The main upright link of a balanced lifting arm is a tube with a pair of side plates at its foot. Design the plate; 240 a year are needed. Distances run from the foot pin along the link.

- Foot pin at 0, second pin at 162 mm, both 20 mm, on the tube's centre line.
- Each pin turns on a 20 x 42 x 16 mm ball bearing in each plate. The bearings' outer faces are 43 mm from the link's middle plane.
- Tube: 50 mm wide, 70 mm high, starting at 222 mm. The plates join its sides.
- Other links work between the plates and take up to 48 mm of width.
- Spacers keep the inner rings 54 mm apart; outer rings must not be pinched.
- The foot pin is pulled with up to 7.9 kN, of which up to 6.2 kN is square to the link.

The square pull bends the pair of plates at the second pin: 6.2 kN × 162 mm / 2 = 500 N·m in each. Across that bearing seat, a plate 76 mm wide and 18 mm thick keeps 14.5 cm³, so the stress is 35 MPa. S355 welds well and leaves plenty in hand.

The outline is laser-cut from 20 mm plate, with a 38 mm radius round the foot pin. It runs to 300 mm, which gives 78 mm of overlap on the tube for the welds.

Welding moves things, so the plates are faced to 18 mm and bored in line afterwards. Each seat is 41.98 mm across and 16.2 mm deep, with a 35 mm hole behind. That puts the shoulders 53.6 mm apart, less than the 54 mm between inner rings, so tightening the pin cannot load the balls sideways.

CAD program (FreeCAD, mm):

```python
"""Foot cheek."""

import FreeCAD as App
import Part
from FreeCAD import Vector

LEAD = 0.5  # lead-in chamfer
SNUG = 0.02  # ball bearings in their seats
RATIO = 8
REAR = 1296
HEEL = REAR / RATIO
CHEEK_T, CHEEK_R, CHEEK_CORNER = 18, 38, 8
BEARING_D = 42
SEAT_T = 16
SEAT_SHOULDER = 35
SEAT_D, SEAT_DEEP = BEARING_D - SNUG, SEAT_T + 0.2  # pressed in flush, a pair closes on its spacer before it meets the shoulders: no bolt clamps through the balls
FOOT_CHEEK_L = 300


def lead_in(d, mouth):
    """Chamfer at the mouth of a bore in the face at the given point."""
    return Part.makeCone(d / 2, d / 2 + LEAD, LEAD, mouth - Vector(0, 0, LEAD))


length = FOOT_CHEEK_L
seats = [0, HEEL]
radius = CHEEK_R

x, y = length - CHEEK_CORNER, radius - CHEEK_CORNER
up = Vector(0, 0, 1)
outline = Part.Wire([
    Part.makeLine(Vector(0, -radius, 0), Vector(x, -radius, 0)),
    Part.makeCircle(CHEEK_CORNER, Vector(x, -y, 0), up, 270, 360),
    Part.makeLine(Vector(length, -y, 0), Vector(length, y, 0)),
    Part.makeCircle(CHEEK_CORNER, Vector(x, y, 0), up, 0, 90),
    Part.makeLine(Vector(x, radius, 0), Vector(0, radius, 0)),
    Part.makeCircle(radius, Vector(0, 0, 0), up, 90, 270),
])
part = Part.Face(outline).extrude(Vector(0, 0, CHEEK_T))
for s in seats:
    part = part.cut(Part.makeCylinder(SEAT_SHOULDER / 2, CHEEK_T, Vector(s, 0, 0)))
    part = part.cut(Part.makeCylinder(SEAT_D / 2, SEAT_DEEP, Vector(s, 0, CHEEK_T - SEAT_DEEP)))
    part = part.cut(lead_in(SEAT_D, Vector(s, 0, CHEEK_T)))

result = part
Part.show(result)
```
